Users watch the rotor through this cover of a small centrifuge, which must rise by itself to 100° and bear a 15 N pull at its front when shut. Take the rotor's axis at the shoulder it shuts on as datum, front at −y: the shoulder's radius is 68.5, and a ring inside it reaches radius 64.8 and z 6; behind y 57 both are cut down to z −1, in front they end at a flat that runs from y −64.6 at z 0 to y −65.5 at z −5.8, and the ring has a notch 8.2 across round the magnet's place; the loaded rotor needs radius 42 up to z 21 and 33 up to z 36; a 2 mm hinge pin lies at y 64.5, z 4, with gaps for knuckles from x 5 to 29 on each side, in a tower whose back is at y 69. A latch tooth 11 wide reaches from y −65.3 to −67.3 with its underside at z −3.7, a 4 × 8 magnet stands at (46, −46) with its lower end at z 0.3, and a torsion spring of 4.8 mm bore sits on the pin's line from x 5.2 to 14.1; 10,000 a year, wiped with 70% ethanol.

The rotor has to be seen and the cover may be knocked, so I use clear polycarbonate, moulded in a polished tool. The dome is 49 mm high with a 2 mm wall, which clears the rotor.

At the front a tab hangs 5.8 mm below the rim. Its 12.8 × 3.6 mm window takes the tooth with 0.9 mm to spare on each side. The bar under the window is 1.8 mm high. At 15 N it sees 15 × 12.8 / 8 = 24 N mm, or 22 MPa.

Two knuckles bored 2.2 mm turn on the pin. Part of the right one is reduced to a 4.4 mm arbor for the spring, and notches in the wall clear its legs. A 3.5 mm gusset on each side ends in a horn that meets the tower's back at 100°.

A boss holds the magnet against an inner step. Its outside narrows upward for the cavity, but its side inside the dome widens upward, from radius 3.55 at the rim to 3.68 at z 10, because the core draws downward. With the outside's taper there too, the boss would be 0.14 mm larger at the rim than where it runs into the dome, and the core would catch on it. At the ring's top, z 6, its radius is 3.63, so the 8.2 mm notch leaves at least 0.47 mm round it. Slides form the window and the hinge bores.

CAD program (build123d, mm):

```python
"""Lid."""

import math
from functools import cache
from build123d import *

UP = (Align.CENTER, Align.CENTER, Align.MIN)
LEAN = 2
DRAFT = 0.6
SKIRT_Z = 6
RIM_R, RIM_Z = 68.5, 69  # the shoulder on which the lid shuts
BACK_Y = 71
DECK_Z = 68
LID_WALL = 2
DOME = [(RIM_R, 0), (63, 11.5), (52.5, 25.5), (38.3, 38.3), (20, 46.5), (0, 49)]  # r, height
HINGE_Y = 64.5
HINGE_Z = 73
KNUCKLE_R = 4
KNUCKLE = (5, 29)  # the lid's knuckles lie between these x
LID_FLAT_Y, LID_OPEN, GUSSET_X, GUSSET_T, HEEL, LID_BORE = 60.2, 100, 16, 3.5, 5.5, 2.2
COIL_WIRE = 0.8
COIL_R = 2.8
COIL_PITCH = 0.85
COIL_TURNS = 9
COIL_LEGS = (6.5, 7.4)
COIL_SPLAY = 15
COIL_SWEEP, COIL_AT, ARBOR_D = 360 * COIL_TURNS + 180 - COIL_SPLAY, Location(Plane((KNUCKLE[0] + 0.65, HINGE_Y, HINGE_Z), (0, 0, 1), (1, 0, 0))), 4.4
TAB_Y, TAB_W, TAB_DROP, CATCH_Z, WINDOW = -67.8, (29, 20), 5.8, 65, (12.8, 3.6)
MAGNET_AT = Vector(65, 0, RIM_Z).rotate(Axis.Z, -45)
MAGNET_D, MAGNET_L, MAGNET_IN, BOSS_D, BOSS_H = 4, 8, 0.3, 7, 10.5


def tan(degrees):
    return math.tan(math.radians(degrees))


def xyz(place, *point):
    return [round(v, 3) for v in (place * Pos(*point)).position]


def mirrored(half):
    return half + [(-x, y) for x, y in reversed(half) if x]


@cache
def dome(t):
    """The lid as a solid body, t inside its skin, with its flats at the catch and at the hinge."""
    with BuildPart() as body:
        with BuildSketch(Plane.YZ):
            with BuildLine():
                crown = Spline(*DOME, tangents=[(-0.38, 1), (-1, 0)], mode=Mode.PRIVATE)
                points = [crown @ (k / 8) + (crown % (k / 8)).rotate(Axis.Z, 90) * t for k in range(9)]
                skin = Spline(*points, tangents=[crown % 0, crown % 1])
                Polyline(skin @ 1, (0, (skin @ 0).Y), skin @ 0)
            make_face()
        revolve()
        split(bisect_by=Plane((0, TAB_Y + t, 0), z_dir=(0, 1, -tan(1))))
        split(bisect_by=Plane((0, LID_FLAT_Y - t, 0), z_dir=(0, -1, -tan(1))))
    return body.part


def heel():
    """y, z of the horn on each gusset, which lies against the tower's back when the lid is open."""
    opened = [Vector(BACK_Y - (z - SKIRT_Z) * tan(LEAN) + off, z) for off, z in ((0, DECK_Z + 0.2), (0, DECK_Z - HEEL), (3, DECK_Z - HEEL))]
    return [Vector(HINGE_Y, HINGE_Z - RIM_Z) + (p - Vector(HINGE_Y, HINGE_Z)).rotate(Axis.Z, LID_OPEN) for p in opened]


def coil():
    """The centre line of the lid's spring: upper leg, coils, lower leg."""
    turns = Helix(COIL_PITCH, COIL_PITCH * COIL_SWEEP / 360, COIL_R, lefthand=True, mode=Mode.PRIVATE)
    upper, lower = Vector(0, COIL_LEGS[0]), Vector(0, COIL_LEGS[1]).rotate(Axis.Z, COIL_SPLAY)
    return Wire([Edge.make_line(turns @ 0 + upper, turns @ 0), *turns.edges(), Edge.make_line(turns @ 1, turns @ 1 + lower)])


COIL_TIPS = [Vector(xyz(COIL_AT, *coil() @ end)) for end in (0, 1)]


@cache
def make_lid():
    hinge, boss = Vector(HINGE_Y, HINGE_Z - RIM_Z), MAGNET_AT - (0, 0, RIM_Z)
    with BuildPart() as lid:
        add(dome(0))
        add(dome(LID_WALL), mode=Mode.SUBTRACT)
        with BuildSketch(Plane.XZ.offset(-TAB_Y)) as tab:
            Polygon(*mirrored([(TAB_W[1] / 2, -TAB_DROP), (TAB_W[0] / 2, 0)]), align=None)
            fillet(tab.vertices().group_by(Axis.Y)[0], 2)
        extrude(amount=-LID_WALL)
        with Locations((0, TAB_Y, CATCH_Z - RIM_Z)):
            Box(WINDOW[0], 6, WINDOW[1], align=UP, mode=Mode.SUBTRACT)
        with Locations(boss):
            Cone(BOSS_D / 2, BOSS_D / 2 - 0.15, BOSS_H, align=UP)
        with Locations(boss + (0, 0, BOSS_H)):
            Sphere(BOSS_D / 2 - 0.15, arc_size1=0, align=UP)
        with BuildPart():  # inside the dome the boss widens upward, so that the core can leave
            with Locations(boss):
                Cone(BOSS_D / 2 + 0.05, BOSS_D / 2 + 0.2, BOSS_H + 1, align=UP)
            add(dome(LID_WALL / 2), mode=Mode.INTERSECT)
        with Locations(boss):
            Cone(MAGNET_D / 2 + 0.2, MAGNET_D / 2 + 0.1, MAGNET_L + MAGNET_IN, align=UP, mode=Mode.SUBTRACT)
            Cylinder(MAGNET_D / 2 - 0.5, BOSS_H, align=UP, mode=Mode.SUBTRACT)
        with BuildSketch(Plane.YZ.offset(KNUCKLE[0] + 0.3)):
            with Locations(hinge):
                Circle(KNUCKLE_R - 0.4)
                Rectangle(HINGE_Y - LID_FLAT_Y + 1, 2 * KNUCKLE_R - 0.8, align=(Align.MAX, Align.CENTER))
        barrel = extrude(amount=KNUCKLE[1] - KNUCKLE[0] - 0.6)
        with BuildSketch(Plane.YZ.offset(GUSSET_X)) as horn:
            Polygon(*[(p.X, p.Y) for p in (hinge + Vector(KNUCKLE_R - 0.4, 0), *heel())], (LID_FLAT_Y - 1.5, 13.9), (LID_FLAT_Y - 1.5, hinge.Y), align=None)
            fillet(horn.vertices().sort_by_distance(heel()[0])[0], 0.3)
        gusset = extrude(amount=GUSSET_T / 2, both=True)
        mirror([barrel, gusset], Plane.YZ)
        with BuildSketch(Plane.YZ):  # an arbor for the spring
            with Locations((LID_FLAT_Y, 0)):
                Rectangle(10, 10, align=Align.MIN)
            with Locations(hinge):
                Circle(ARBOR_D / 2, mode=Mode.SUBTRACT)
        extrude(amount=GUSSET_X - GUSSET_T / 2, mode=Mode.SUBTRACT)
        for x, top in ((COIL_TIPS[0].X + 0.1, hinge.Y + COIL_R + COIL_WIRE / 2), (COIL_TIPS[1].X - 0.1, 1)):  # notches for its legs
            with BuildSketch():
                with Locations((x, LID_FLAT_Y - LID_WALL / 2)):
                    Rectangle(2 * COIL_WIRE, 2 * LID_WALL)
            extrude(amount=top, taper=DRAFT, mode=Mode.SUBTRACT)
        with Locations(Location((0, hinge.X, hinge.Y), (0, 90, 0))):
            Cylinder(LID_BORE / 2, 2 * KNUCKLE[1], mode=Mode.SUBTRACT)
    return lid.part


result = make_lid()
```
